Two gripper jaws slide in opposite directions, and this gear between their racks keeps them in step. Heights are from the collar it runs on.

- Racks: module 1, 20°, pitch lines 13 mm to either side of the axis, from below the collar up to 13.46.
- Backlash: 0.08 a mesh, of which the rack gives 0.04.
- Bearing: drawn-cup needle bearing HK1012, 14 across and 12 wide, pressed in.
- Height: the lid sits at 14.5.
- Fitted from above, through a 30.5 mm hole, into mesh with both racks.
- Motion: 264° to and fro.
- Load: usually small; with one jaw blocked, 1,005 N at each mesh.
- Greased, with top-ups; 400 a year.

The racks fix module 1 and a pitch circle of 26, so 26 teeth. The tip circle of 28 drops through the 30.5 hole.

I make it 14 wide, which leaves 0.5 of end play under the lid. The racks cover 13.2 of that. With one jaw blocked the tooth root sees 1,005 / (13.2 x 1 x 0.346) = 220 MPa, and the flanks must not wear, since wear spoils the centring. So it is 16MnCr5: turned, hobbed and case hardened.

The teeth stay as quenched. Hobbing them 0.04 thin gives this gear's half of the backlash and leaves room for what hardening moves.

The bore is ground to 13.98 after hardening, as a drawn cup takes its roundness from its seat. It leaves 4.8 mm of steel under the teeth. Their ends are chamfered by 0.5, to slide into mesh.

The model, in build123d:

```python
"""Pinion."""

import math
from build123d import *

LEAD_IN = 0.5
MODULE, TEETH, PRESSURE_ANGLE = 1, 26, 20
BACKLASH = 0.08  # of each mesh, half off the pinion and half off the rack; the teeth stay as quenched
PINION_W = 14
PITCH_R, TOOTH_PITCH = MODULE * TEETH / 2, math.pi * MODULE
TIP_R, ROOT_R = PITCH_R + MODULE, PITCH_R - 1.25 * MODULE
NEEDLE_D = 14
PINION_BORE_D = NEEDLE_D - 0.02  # N6 seat for the drawn cup
UNDER_TOP = (Align.CENTER, Align.CENTER, Align.MAX)


def chamfered_hole(d, depth, edge):
    """Cuts a hole with a 45 degree lead-in at the current locations."""
    Cylinder(d / 2, depth, align=UNDER_TOP, mode=Mode.SUBTRACT)
    Cone(d / 2, d / 2 + edge, edge, align=UNDER_TOP, mode=Mode.SUBTRACT)


def half_section(points):
    """The sketch of a round piece from (diameter, z) corners."""
    with BuildSketch(Plane.XZ) as section:
        with BuildLine():
            Polyline(*[(d / 2, z) for d, z in points], close=True)
        make_face()
    return section.sketch


pressure = math.radians(PRESSURE_ANGLE)
base_r = PITCH_R * math.cos(pressure)

def flank(r, side):
    roll = math.acos(min(base_r / r, 1))
    angle = (TOOTH_PITCH / 2 - BACKLASH / 2) / (2 * PITCH_R) + math.tan(pressure) - pressure - math.tan(roll) + roll
    return side * r * math.sin(angle), r * math.cos(angle)

radii = [base_r + (TIP_R - base_r) * (k / 5) ** 1.5 for k in range(6)]
with BuildSketch() as tooth:
    with BuildLine():
        for side in (1, -1):
            Line(flank(ROOT_R - 1, side), flank(base_r, side))
            Spline(*[flank(r, side) for r in radii])
        ThreePointArc(flank(TIP_R, 1), (0, TIP_R), flank(TIP_R, -1))
        Line(flank(ROOT_R - 1, 1), flank(ROOT_R - 1, -1))
    make_face()
with BuildPart() as pinion:
    with BuildSketch():
        Circle(ROOT_R)
        with PolarLocations(0, TEETH):
            add(tooth.sketch)
    extrude(amount=PINION_W)
    # The ends of the teeth are chamfered, to slide into mesh
    revolve(half_section([(0, 0), (2 * (TIP_R - LEAD_IN), 0), (2 * (TIP_R + LEAD_IN), 2 * LEAD_IN), (2 * (TIP_R + LEAD_IN), PINION_W - 2 * LEAD_IN),
                          (2 * (TIP_R - LEAD_IN), PINION_W), (0, PINION_W)]), Axis.Z, mode=Mode.INTERSECT)
    with Locations((0, 0, PINION_W)):
        chamfered_hole(PINION_BORE_D, PINION_W, LEAD_IN)

result = pinion.part
```
